The housing covers a wall-mounted pump drive and holds its keypad. Origin: centre of the heat sink's face; front at z 80. The sink, 182 x 160 mm, has M4 threads at (±64, ±75.5); a 4 mm foam ring, 182 x 141.4 mm, closes to 2.8 mm. Centred at x 43: a flush cover, 86 x 130 x 2.5 mm, on a gasket closed to 2 mm, M3 screws at ±36, ±58 from its centre. Centred at x −46: a display board, 72 x 76 mm, screwed at ±31, ±33, whose four 9.5 mm keys (y −21, 17 mm apart) end under a 74 x 90 mm overlay; lamps at ±24, y 2; digits at y 18 behind a 57.5 x 26 x 1 mm lens. Right wall: glands M20 at y −30 and 22, M12 at 54.5, all z 24. Fan screws at x ±16, z −5.8 leave upwards. Mains inside, IP54, 20,000 a year.

Mains parts inside call for a flame-retardant plastic, and the many recesses and bosses for a mould: PC-ABS V0, with 2.5 mm body walls, a 1.8 mm rim and 1.5° draft. All three gland holes are in one wall, so one slide forms them.

The body is 140 mm long inside a 165 mm rim. That leaves a ledge at each end for the M4 screws, outside the foam ring. Their bosses reach the sink and stop the foam at 2.8 mm. The rim laps 6.5 mm over the sink and is cut away where the fan screws come out.

The cover's seat lies 4.5 mm below the front: 2 mm of gasket and 2.5 mm of cover. Its opening has 16 mm corners, which leave room for four insert bosses. A rib 1.8 mm thick and 20 mm deep runs from wall to wall through two of them and keeps the seat's inner side flat.

Overlay and lens have recesses of their own. Four bosses hold the display board so that the keys end 0.05 mm under the overlay.

CAD program (CadQuery, mm):

```python
"""Housing."""

import cadquery as cq

SINK_L = 160
SINK_H = 43
FIN_PITCH = 8
FAN = 40
FAN_PITCH = 32
FAN_OFF_WALL = 1.2
FAN_Z = FAN / 2 + FAN_OFF_WALL - SINK_H
FAN_SCREWS = [(i * FAN_PITCH / 2, FAN_Z + FAN_PITCH / 2) for i in (-1, 1)]
WALL, DRAFT, INNER_R = 2.5, 1.5, 0.7
RIM_W, RIM_L, RIM_R, RIM_LAP, RIM_WALL, LEDGE = 188, 165, 4, 6.5, 1.8, 5.5  # clears the sink's extruded sides by 1, its sawn ends by 0.5
BODY_W, BODY_L, BODY_R, FRONT, FRONT_R = 181, 140, 7, 80, 1.2
RELIEF_DEEP = 1.2  # where the rim clears the wire finger guard under the fan screws' heads
RELIEF_R = 3.1  # lets the fan screws out
GASKET_GAP = 2.8
STOP_D = 8
SCREW_Y = 75.5
HOUSING_SCREWS = [(i * 8 * FIN_PITCH, j * SCREW_Y) for i in (-1, 1) for j in (-i, i)]
GLAND_Z, POWER_GLANDS, SENSOR_GLAND, GLAND_PLAY = 24, (-30, 22), 54.5, 0.3  # facing their terminals, clear of the wall screws' driver
ENTRIES = [(20, y) for y in POWER_GLANDS] + [(12, SENSOR_GLAND)]
COVER_X, COVER_W, COVER_L, COVER_R, COVER_PLAY = 43, 86, 130, 3.5, 0.3
SEAT_W = 7
OPENING_R = 16
SEAL_GAP = 2
RIB_X, RIB_T, RIB_H, RIB_DRAFT = 5, 1.8, 20, 0.6  # keeps the seat flat under the gasket
LEAD_IN = 0.6
SEAT_Z = FRONT - WALL - SEAL_GAP
COVER_SCREWS = [(i * (COVER_W / 2 - SEAT_W), j * (COVER_L / 2 - SEAT_W)) for i in (-1, 1) for j in (-1, 1)]
INSERT_D, INSERT_L = 4, 6  # heat-set insert M3
PANEL_X = -46
OVERLAY_W = 74
OVERLAY_L = 90
OVERLAY_R = 4
OVERLAY_SINK = 0.3
DISPLAY_W = 72
DISPLAY_L = 76
KEY_H = 9.5
KEY_PLAY = 0.05
DISPLAY_Z = FRONT - OVERLAY_SINK - KEY_PLAY - KEY_H  # the board's parts side
DISPLAY_SCREWS = [(i * (DISPLAY_W / 2 - 5), j * (DISPLAY_L / 2 - 5)) for i in (-1, 1) for j in (-1, 1)]
DIGITS_Y, WINDOW_W, WINDOW_L = 18, 51.5, 20
LENS_W, LENS_L, LENS_R, LENS_T, LENS_PLAY = 57.5, 26, 2, 1, 0.2  # flush under the overlay
KEYS, KEY_HOLE = [(17 * (i - 1.5), -21) for i in range(4)], 13
LAMPS, LAMP_HOLE = [(i * 24, 2) for i in (-1, 1)], 4  # running, fault
BOSS_D, PILOT_D, PILOT_DEEP = 6, 2.3, 7.6


def rounded(width, length, radius):
    return cq.Sketch().rect(width, length).vertices().fillet(radius)


def drafted(width, length, radius, start, end, x=0, blend=0):
    """A rounded block that narrows from z = start to z = end, where its edge is blended."""
    block = (
        cq.Workplane("XY", origin=(x, 0, start))
        .placeSketch(rounded(width, length, radius))
        .extrude(end - start, taper=DRAFT)
    )
    if blend:
        block = block.faces(">Z" if end > start else "<Z").edges().fillet(blend)
    return block


def rim_relief():
    return (
        cq.Workplane("XZ", origin=(0, SINK_L / 2, 0))
        .moveTo(0, -RIM_LAP)
        .rect(FAN_PITCH, 2 * RELIEF_DEEP)
        .extrude(-2 * WALL)
        .pushPoints(FAN_SCREWS)
        .circle(RELIEF_R)
        .extrude(-2 * WALL)
    )


seat_w, seat_l, seat_r = COVER_W + 2 * COVER_PLAY, COVER_L + 2 * COVER_PLAY, COVER_R + COVER_PLAY
ceiling = SEAT_Z - WALL
room = drafted(BODY_W - 2 * WALL, BODY_L - 2 * WALL, BODY_R - WALL, GASKET_GAP, FRONT - WALL, blend=INNER_R)
room = room.cut(drafted(2 * (seat_w + 0.6 * WALL), RIM_L, 1, FRONT, ceiling, COVER_X + seat_w / 2))
# Rib under the keypad's side of the cover's seat, from wall to wall through its two bosses
rib = cq.Workplane("XY", origin=(RIB_X, 0, ceiling)).rect(RIB_T, BODY_L).extrude(-RIB_H, taper=RIB_DRAFT)
room = (
    room.cut(rib)
    .edges(
        cq.selectors.BoxSelector(
            (RIB_X - RIB_T, -BODY_L / 2, ceiling - 0.1),
            (RIB_X + RIB_T, BODY_L / 2, ceiling + 0.1),
        )
    )
    .fillet(INNER_R)
)
room = room.union(drafted(RIM_W - 2 * RIM_WALL, RIM_L - 2 * RIM_WALL, 1, -RIM_LAP, GASKET_GAP, blend=INNER_R))

housing = (
    drafted(RIM_W, RIM_L, RIM_R, -RIM_LAP, LEDGE, blend=FRONT_R)
    .union(drafted(BODY_W, BODY_L, BODY_R, GASKET_GAP, FRONT, blend=FRONT_R))
    .edges(
        cq.selectors.BoxSelector(
            (-BODY_W / 2, -BODY_L / 2, LEDGE - 0.1),
            (BODY_W / 2, BODY_L / 2, LEDGE + 0.1),
        )
    )
    .fillet(INNER_R)
    .cut(room)
    .cut(rim_relief())
)

# Screw bosses, which are the gasket's stops
screws = cq.Workplane("XY").pushPoints(HOUSING_SCREWS)
housing = housing.union(screws.circle(STOP_D / 2).extrude(GASKET_GAP))
housing = housing.cut(screws.circle(4.5 / 2).extrude(LEDGE))

# Seat of the terminal cover, with bosses for its inserts
housing = housing.cut(drafted(seat_w, seat_l, seat_r, FRONT, SEAT_Z, COVER_X, INNER_R))
seat_edges = housing.faces(">Z").val().innerWires()[0].Edges()
housing = housing.newObject(seat_edges).chamfer(LEAD_IN)
housing = housing.cut(
    cq.Workplane("XY", origin=(COVER_X, 0, SEAT_Z))
    .placeSketch(rounded(COVER_W - 2 * SEAT_W, COVER_L - 2 * SEAT_W, OPENING_R))
    .extrude(-WALL)
)
insert_boss = cq.Solid.makeCone(INSERT_D, INSERT_D + 0.2, INSERT_L + 3, cq.Vector(0, 0, -INSERT_L - 3))
inserts = cq.Workplane("XY", origin=(COVER_X, 0, SEAT_Z)).pushPoints(COVER_SCREWS)
housing = housing.union(inserts.eachpoint(lambda loc: insert_boss.moved(loc), True))
housing = housing.cut(inserts.circle(INSERT_D / 2).extrude(-INSERT_L - 1))

# Keypad: recesses for overlay and lens, window, holes and bosses
housing = housing.cut(
    drafted(OVERLAY_W + 0.6, OVERLAY_L + 0.6, OVERLAY_R, FRONT, FRONT - OVERLAY_SINK, PANEL_X)
)
housing = housing.cut(
    cq.Workplane("XY", origin=(PANEL_X, DIGITS_Y, FRONT - OVERLAY_SINK))
    .placeSketch(rounded(LENS_W + 2 * LENS_PLAY, LENS_L + 2 * LENS_PLAY, LENS_R))
    .extrude(-LENS_T)
)
housing = housing.cut(
    cq.Workplane("XY", origin=(PANEL_X, DIGITS_Y, FRONT))
    .placeSketch(rounded(WINDOW_W, WINDOW_L, 0.8))
    .extrude(-WALL)
)
panel = cq.Workplane("XY", origin=(PANEL_X, 0, FRONT))
housing = housing.cut(panel.pushPoints(KEYS).circle(KEY_HOLE / 2).extrude(-WALL))
housing = housing.cut(panel.pushPoints(LAMPS).circle(LAMP_HOLE / 2).extrude(-WALL))
display_boss = cq.Solid.makeCone(BOSS_D / 2, BOSS_D / 2 + 0.15, FRONT - WALL - DISPLAY_Z)
pilots = cq.Workplane("XY", origin=(PANEL_X, 0, DISPLAY_Z)).pushPoints(DISPLAY_SCREWS)
housing = housing.union(pilots.eachpoint(lambda loc: display_boss.moved(loc), True))
housing = housing.cut(pilots.circle(PILOT_D / 2).extrude(PILOT_DEEP))

# The gland holes M20 and M12, outward along x
for d, y in ENTRIES:
    housing = housing.cut(
        cq.Workplane("YZ").center(y, GLAND_Z).circle((d + GLAND_PLAY) / 2).extrude(RIM_W / 2 + 10)
    )

result = housing
```
